A monochromator's grating sits in a round cell, 55 mm across, that must be tilted and focused once and then stay put on a swinging arm, and this bracket, 1,200 a year, holds the cell. Measured from the point on the arm's flat top below the centre of the grating's face, the optical axis is 32 mm up, the arm's two M3 threads are 14 mm to each side and 7 mm in front, and the cell's back is 15 mm behind. Three M3 x 16 adjusting screws pull the cell back against springs 5.5 mm in diameter, 12 mm long when free and 8 mm when fitted; they lie 20 mm from the optical axis, 120 degrees apart, one of them level with it. Cell and grating weigh 0.09 kg, and stray light must not reflect from the bracket.

The cell needs an upright plate behind it and a foot that can be screwed down from above. A single fold in 2 mm DC01 sheet gives both, laser-cut and blackened against reflections.

The upright stands 8 mm behind the cell, the springs' fitted length. Each screw's head and spring grip the plate from opposite sides, so the springs' force doesn't bend the stand. What remains is the weight: even at the level of the central hole, 0.9 N x 15 mm over the remaining 20.6 x 2 mm is only 1 MPa.

The foot runs forward under the cell with 2.5 mm to spare, and brings its two 3.4 mm holes out in front of the grating, where a key reaches the screws.

With the adjusting screws on a 20 mm radius, one turn of one screw tilts the grating 0.5 / 30 mm, about 1 degree, and turning all three together shifts the focus. The plate keeps 4.3 mm of metal between their holes and the 28 mm hole in its middle.

CAD program (build123d, mm):

```python
"""Grating stand. Its three sprung screws tilt and focus the grating.

The grating faces -y; the point on the arm's top below the centre of its face is at (0, -23, 40).
"""

from math import cos, radians, sin
from build123d import *

THICK = 2
AXIS = 72
ARM_Z = 34
ARM_T = 6
GRATING_FEET = [(-14, -30), (14, -30)]
ADJUST_R = 20
ADJUSTERS = [(ADJUST_R * sin(radians(a)), AXIS + ADJUST_R * cos(radians(a))) for a in (90, 210, 330)]
X, Y, Z = Vector(1, 0, 0), Vector(0, 1, 0), Vector(0, 0, 1)
CUT = Mode.SUBTRACT


def at(point, way=Z):
    """The place at a point whose z axis runs that way; its x axis is x, or y if the way is along x."""
    return Plane(point, x_dir=Y if abs(way.X) > 0.9 else X, z_dir=way).location


def rods(points, way, d, length, mode=Mode.ADD):
    with Locations(*(at(p, way) for p in points)):
        Cylinder(d / 2, length, align=(Align.CENTER, Align.CENTER, Align.MIN), mode=mode)


def holes(points, way, d, depth):
    rods(points, way, d, depth, CUT)


def level(points, z):
    return [(x, y, z) for x, y, *_ in points]


def outline(points):
    """A polygon; a third number rounds that corner."""
    with BuildSketch() as s:
        with BuildLine():
            Polyline(*(p[:2] for p in points), close=True)
        make_face()
        for u, v, radius in (p for p in points if len(p) == 3):
            fillet(s.vertices().sort_by_distance((u, v, 0))[0], radius)
    return s.sketch


def prism(axis, sketch, span, mode=Mode.ADD):
    """A sketch in the other two axes, extruded over a span of x, y or z."""
    plane, way = {"x": (Plane.YZ, X), "y": (Plane.XZ, Y), "z": (Plane.XY, Z)}[axis]
    extrude(Pos(way * min(span)) * plane.location * sketch, abs(span[1] - span[0]), way, mode=mode)


def strip(axis, points, t, span, radius=None):
    """Folded sheet: the points follow one face, and the thickness lies to their left."""
    points = [Vector(p) for p in points]
    left = [Z.cross(b - a).normalized() for a, b in zip(points, points[1:])]
    near, far = [], []
    for p, m, n in zip(points, left[:1] + left, left + left[-1:]):
        q, bend, r = p + (m + n) * t / (1 + m.dot(n)), m.cross(n).Z, radius or t
        near.append((p.X, p.Y, r + t * (bend > 0))[:3 if abs(bend) > 0.01 else 2])
        far.append((q.X, q.Y, r + t * (bend < 0))[:3 if abs(bend) > 0.01 else 2])
    prism(axis, outline(near + far[::-1]), span)


low = ARM_Z + ARM_T
feet = GRATING_FEET
hole = 3.4

with BuildPart() as p:
    strip("x", [(feet[0][1] - 8, low), (THICK, low), (THICK, AXIS + 26)], THICK, (-26, 26))
    holes(level(feet, low), Z, hole, THICK)
    holes([(0, 0, AXIS)], Y, 28, THICK)
    holes([(x, 0, z) for x, z in ADJUSTERS], Y, 3.4, THICK)

result = p.part
```
